Power enters a door-lock actuator through this elbow, which plugs into a round neck on the housing's side. From the neck's end face inward, the bore is 13.4 mm down to 4.8 mm, then a cross of 4.2 × 11.6 mm and 10.2 × 7.2 mm openings runs to the wall's inner face at 10.3 mm; the motor's flat lies at 12.85 mm, with two sockets 5 mm apart for L-shaped brass terminals 0.8 mm thick. The loom's sealed plug goes on parallel to the wall, 8.5 mm outside the face; it needs a 13.4 mm seal bore, a 10 mm body bore, a rib for its 1.4 mm coding groove and a latch edge 15.3 mm from the mouth. It must not work loose, stays splash-tight at −40 to 80 °C, and bears a 100 N pull on the plug. Production is 200,000 a year.

Glass-filled nylon, PA6-GF30, is stiff enough for the plug's pull and tough enough for snap arms. It is injection moulded over both terminals, with slides for stem, shroud and elbow.

A groove of 11 mm diameter in the stem takes a 1.5 mm O-ring, which the bore squeezes by a fifth. Beyond it a 4.0 × 11.4 mm tang enters the tall opening about 7.4 mm before home and lines the terminals up with the motor. Six crush ribs on the tang take out its play. If the tang carried the whole pull, its root would see 100 × 13 / 30 = 43 MPa.

Two arms, 0.85 mm thick, pass the wide opening. Their barbs, 0.55 mm high, spring out behind the wall, and a short ramp ahead of each takes up the end play.

In the shroud the coding rib stands 4.3 mm ahead of the blades, so a plug turned the wrong way is stopped before it touches them. The elbow is a 3.6 mm web with two fins, which avoids thick plastic.

CAD program (FreeCAD, mm):

```python
"""Connector."""

import math

import FreeCAD as App
import Part
from FreeCAD import Vector

WALL = 1.8
DRAFT = 1
SLIP = 0.1
FLOAT = 0.3
RIGHT = 30.5
NECK_X = 39
NECK_BORE = 13.4
WINDOW = (10.2, 7.2)
KEYWAY = (4.2, 11.6)
RIB = 1.3
LEAD_IN, CRUSH_R, CRUSH = 0.5, 0.4, 0.1  # a crush rib yields by CRUSH
CRUSH_BACK = CRUSH_R - CRUSH
MOTOR_FLATS = 18.3
MODULE = 0.5
PINION_TEETH = 11
WHEEL_TEETH = 57
MOTOR_X = MODULE * (PINION_TEETH + WHEEL_TEETH) / 2
PLUG_X, SHROUD_D, SHROUD_Y, BARREL_D, BARREL_Y = 8.5, 16, (13.5, 24), 13, 1
PLATE_D, PLATE_T, ELBOW_X, ELBOW_Y, ELBOW_H, ELBOW_SLOT = 16.6, 1.3, 14.5, -6.7, 9.2, 6
LATCH_Y, LATCH_L, LATCH_H, LATCH_T, FOOT_Y, FOOT_T = 8.7, 2, 3.3, 3, 7.3, 4
BRIDGE_H, CORE_HOLE_D, CORE_HOLE = 11.6, 3, (3, 6.3)
SEAL_BORE, PLUG_BORE, KEY_T, KEY_H = 13.4, 10, 1.4, 1.5  # for a sealed two-way plug with one coding groove
ORING_D = 11
ORING_X = -2.6
GROOVE_W = 2
STEM_L, STEM_POCKET, WEB, ARM_T, BARB, BARB_L, BARB_RAMP = 4.5, (5, 2), 3.6, 0.85, 0.55, 1.6, (0.75, 0.25)
BLADE_W, BLADE_T, BLADE_PITCH, BLADE_L, BLADE_TIP = 1.5, 0.8, 5, 11, 0.9  # tabs 1.5 x 0.8, ISO 8092
LEG_W, SOCKET_DEPTH, BEVEL_L = 2, 3, 0.9
LEG_X = MOTOR_X + MOTOR_FLATS / 2 - SOCKET_DEPTH - NECK_X

ORIGIN, X, Y, Z = Vector(0, 0, 0), Vector(1, 0, 0), Vector(0, 1, 0), Vector(0, 0, 1)


def plane(origin, x_dir, normal):
    return App.Placement(origin, App.Rotation(x_dir, normal.cross(x_dir), normal, "ZXY"))


def inset(height, taper):
    return height * math.tan(math.radians(taper))


def pad(foot, width, length, height, taper=DRAFT / 2):
    """A drafted post, width by length at its root."""
    w, l, d = width / 2, length / 2, inset(height, taper)
    post = Part.makeWedge(-w, 0, -l, d - l, d - w, w, height, l, l - d, w - d)
    post.Placement = foot.multiply(App.Placement(ORIGIN, App.Rotation(X, 90)))
    return post


def polygon(points):
    """A face on (x, y) points."""
    return Part.Face(Part.makePolygon([Vector(x, y, 0) for x, y in points + points[:1]]))


def outline(corners):
    """A face on (x, y, radius) corners."""
    points = [Vector(x, y, 0) for x, y, _ in corners]
    bends = []
    for i, (_, _, radius) in enumerate(corners):
        point = points[i]
        if not radius:
            bends.append((point, None, point))
            continue
        before = (points[i - 1] - point).normalize()
        after = (points[(i + 1) % len(points)] - point).normalize()
        half = before.getAngle(after) / 2
        reach = radius / math.tan(half)
        middle = point + (before + after).normalize() * (radius / math.sin(half) - radius)
        bends.append((point + before * reach, middle, point + after * reach))
    edges = []
    for i, (start, middle, end) in enumerate(bends):
        last = bends[i - 1][2]
        if last.distanceToPoint(start) > 1e-6:
            edges.append(Part.LineSegment(last, start).toShape())
        if middle:
            edges.append(Part.Arc(start, middle, end).toShape())
    return Part.Face(Part.Wire(edges))


def plate(face, z, thickness):
    return face.translated(Vector(0, 0, z)).extrude(Vector(0, 0, thickness))


def crush_rib(length):
    # It runs along x from a pointed end, which its mate meets first
    points = [(0, 0), (0, SLIP / 2), (RIB, CRUSH_R), (length, CRUSH_R), (length, 0), (0, 0)]
    profile = Part.Face(Part.makePolygon([Vector(x, 0, z) for x, z in points]))
    return profile.revolve(ORIGIN, X, 360)


def terminal_outline():
    """One leg plugs into the motor, the other is the plug's blade."""
    leg, blade, point = LEG_W / 2, BLADE_W / 2, BLADE_TIP / 2
    corners = [(LEG_X, -point), (LEG_X + BEVEL_L, -leg), (PLUG_X + blade, -leg), (PLUG_X + blade, BLADE_L - BLADE_W), (PLUG_X + point, BLADE_L),
               (PLUG_X - point, BLADE_L), (PLUG_X - blade, BLADE_L - BLADE_W), (PLUG_X - blade, leg), (LEG_X + BEVEL_L, leg), (LEG_X, point)]
    return [(x, y, BLADE_T / 2) for x, y in corners]


def connector_body():
    catch, arm_y, arm_h = RIGHT - WALL - FLOAT - NECK_X, WINDOW[0] / 2 - SLIP, WINDOW[1] - 2 * SLIP
    end, tang_size = catch - BARB_L, [side - 2 * SLIP for side in KEYWAY]

    # Stem with its seal groove, and the plate that bears on the neck
    stem_r, groove = NECK_BORE / 2 - SLIP, (ORING_X - GROOVE_W / 2, ORING_X + GROOVE_W / 2)
    body = polygon(
        [(-STEM_L, 0), (-STEM_L, stem_r), (groove[0], stem_r), (groove[0], ORING_D / 2), (groove[1], ORING_D / 2),
         (groove[1], stem_r), (0, stem_r), (0, PLATE_D / 2), (PLATE_T, PLATE_D / 2), (PLATE_T, 0)]
    ).revolve(ORIGIN, X, 360)

    # Elbow: two fins on a web that carries the terminals
    half_h, corner_r = ELBOW_H / 2, 0.7
    foot = plane(Vector((PLATE_T / 2 + ELBOW_X) / 2, (ELBOW_Y + WEB / 2) / 2, 0), X, Vector(0, 0, -1))
    elbow = pad(foot, ELBOW_X - PLATE_T / 2, WEB / 2 - ELBOW_Y, half_h, DRAFT)
    corner_x = ELBOW_X - corner_r
    for y, low in ((ELBOW_Y + corner_r, ELBOW_Y - corner_r), (WEB / 2 - corner_r, WEB / 2 - corner_r)):
        square = Part.makeBox(2 * corner_r, 2 * corner_r, 2 * ELBOW_H, Vector(corner_x, low, -ELBOW_H))
        corner = Part.makeCone(corner_r, corner_r - inset(half_h, DRAFT), half_h, Vector(corner_x, y, 0), Vector(0, 0, -1))
        elbow = elbow.cut(square).fuse(corner)
    body = body.fuse(elbow).fuse(elbow.mirror(ORIGIN, Z))
    foot = plane(Vector(PLATE_T + ELBOW_X / 2, ELBOW_Y, 0), Z, Y)
    body = body.cut(pad(foot, ELBOW_SLOT, ELBOW_X, -ELBOW_Y - WEB / 2, DRAFT))
    for way in (1, -1):
        foot = plane(Vector(PLUG_X / 2, (BARREL_Y + LATCH_Y) / 2, 0), X, Vector(0, 0, way))
        body = body.fuse(pad(foot, PLUG_X, LATCH_Y - BARREL_Y, BRIDGE_H / 2))

    # Barrel and shroud, and on its foot the ramped lug for the plug's latch
    barrel_top, barrel_r, side = SHROUD_Y[0] - 0.4, BARREL_D / 2, PLUG_X + SHROUD_D / 2
    barrel = outline([(PLUG_X, BARREL_Y, 0), (PLUG_X - barrel_r, BARREL_Y, 0.4), (PLUG_X - barrel_r, barrel_top, 0), (PLUG_X, barrel_top, 0)])
    shroud = outline([(PLUG_X, barrel_top, 0), (PLUG_X + barrel_r, barrel_top, 0), (PLUG_X + barrel_r, SHROUD_Y[0], 0.4),
                      (side, SHROUD_Y[0], 0.4), (side, SHROUD_Y[1], 0.4), (PLUG_X, SHROUD_Y[1], 0)])
    for profile in (barrel, shroud):
        body = body.fuse(profile.revolve(Vector(PLUG_X, 0, 0), Y, 360))
    lug_foot = [(PLUG_X, FOOT_Y, 0.4), (side - 0.3, FOOT_Y, 0.4), (side - 0.3, SHROUD_Y[0] + 1, 0.4), (PLUG_X, SHROUD_Y[0] + 1, 0.4)]
    body = body.fuse(plate(outline(lug_foot), -FOOT_T / 2, FOOT_T))
    lug = [(side - 1, LATCH_Y, 0.2), (side + LATCH_H, LATCH_Y, 0.4), (side + LATCH_H, LATCH_Y + LATCH_L, 1), (side - 1, SHROUD_Y[0] + 0.8, 0.2)]
    body = body.fuse(plate(outline(lug), -LATCH_T / 2, LATCH_T))
    for way in (1, -1):
        hole_foot = Vector(*CORE_HOLE, way * BRIDGE_H / 2 - CORE_HOLE_D / 2)
        body = body.cut(Part.makeCylinder(CORE_HOLE_D / 2, CORE_HOLE_D, hole_foot))

    # A tang leads the way, takes the plug's force and sits tight on six crush ribs
    foot = plane(Vector(-STEM_L, 0, 0), Y, Vector(-1, 0, 0))
    tang = pad(foot, *tang_size, -STEM_L - end)
    tip = min(tang.Faces, key=lambda face: face.CenterOfMass.x)
    body = body.fuse(tang.makeChamfer(LEAD_IN, tip.Edges))
    rib_y, rib_z = KEYWAY[0] / 2 - CRUSH_BACK, (WINDOW[1] + KEYWAY[1]) / 4
    places = [(-rib_y, -rib_z), (rib_y, -rib_z), (0, CRUSH_BACK - KEYWAY[1] / 2)]
    for y, z in places:
        rib = crush_rib(-STEM_L - catch).translated(Vector(catch, y, z))
        body = body.fuse(rib).fuse(rib.rotated(ORIGIN, X, 180))

    # Snap arms, whose barbs spring out well behind the wall while a ramp takes up the end play, and pockets in the stem
    arm = plate(
        polygon([(-STEM_L, arm_y - ARM_T), (-STEM_L, arm_y), (catch + BARB_RAMP[0], arm_y), (catch, arm_y + BARB_RAMP[1]), (catch, arm_y + BARB),
                 (catch - 0.3, arm_y + BARB), (end, arm_y - SLIP), (end, arm_y - ARM_T)]),
        -arm_h / 2,
        arm_h,
    )
    body = body.fuse(arm).fuse(arm.mirror(ORIGIN, Y))
    pocket_y = (WEB / 2 + arm_y - ARM_T) / 2
    depth, pocket_r, straight = STEM_L - 0.5, STEM_POCKET[1] / 2, STEM_POCKET[0] - STEM_POCKET[1]
    floor_r = pocket_r - inset(depth, DRAFT)
    middle = plate(
        polygon([(-STEM_L, pocket_y - pocket_r), (depth - STEM_L, pocket_y - floor_r),
                 (depth - STEM_L, pocket_y + floor_r), (-STEM_L, pocket_y + pocket_r)]),
        -straight / 2,
        straight,
    )
    round_end = Part.makeCone(pocket_r, floor_r, depth, Vector(-STEM_L, pocket_y, -straight / 2), X)
    pocket = middle.multiFuse([round_end, round_end.mirror(ORIGIN, Z)])
    body = body.cut(pocket).cut(pocket.mirror(ORIGIN, Y))

    # The seal's bore with its lead-in; in the plug's bore a coding rib, which the plug meets before the blades
    step, floor = SHROUD_Y[0] + WALL, BARREL_Y + PLATE_T
    for d, y in ((SEAL_BORE, step), (PLUG_BORE, floor)):
        depth = SHROUD_Y[1] - y
        bore = Part.makeCone(d / 2, d / 2 - inset(depth, DRAFT / 2), depth)
        bore.Placement = App.Placement(Vector(PLUG_X, SHROUD_Y[1], 0), App.Rotation(X, 90))
        body = body.cut(bore)
    mouth = [
        edge for edge in body.Edges
        if isinstance(edge.Curve, Part.Circle)
        and abs(edge.Curve.Radius - SEAL_BORE / 2) < 1e-4
        and abs(edge.Curve.Center.y - SHROUD_Y[1]) < 1e-4
    ]
    body = body.makeFillet(LEAD_IN, mouth)
    foot = plane(Vector(PLUG_X + (PLUG_BORE - KEY_H) / 2 + SLIP, floor, 0), X, Y)
    return body.fuse(pad(foot, KEY_H + 2 * SLIP, KEY_T, step - floor))


connector = connector_body()
for way in (1, -1):
    terminal = plate(outline(terminal_outline()), way * BLADE_PITCH / 2 - BLADE_T / 2, BLADE_T)
    connector = connector.cut(terminal)

result = connector.removeSplitter()
Part.show(result)
```
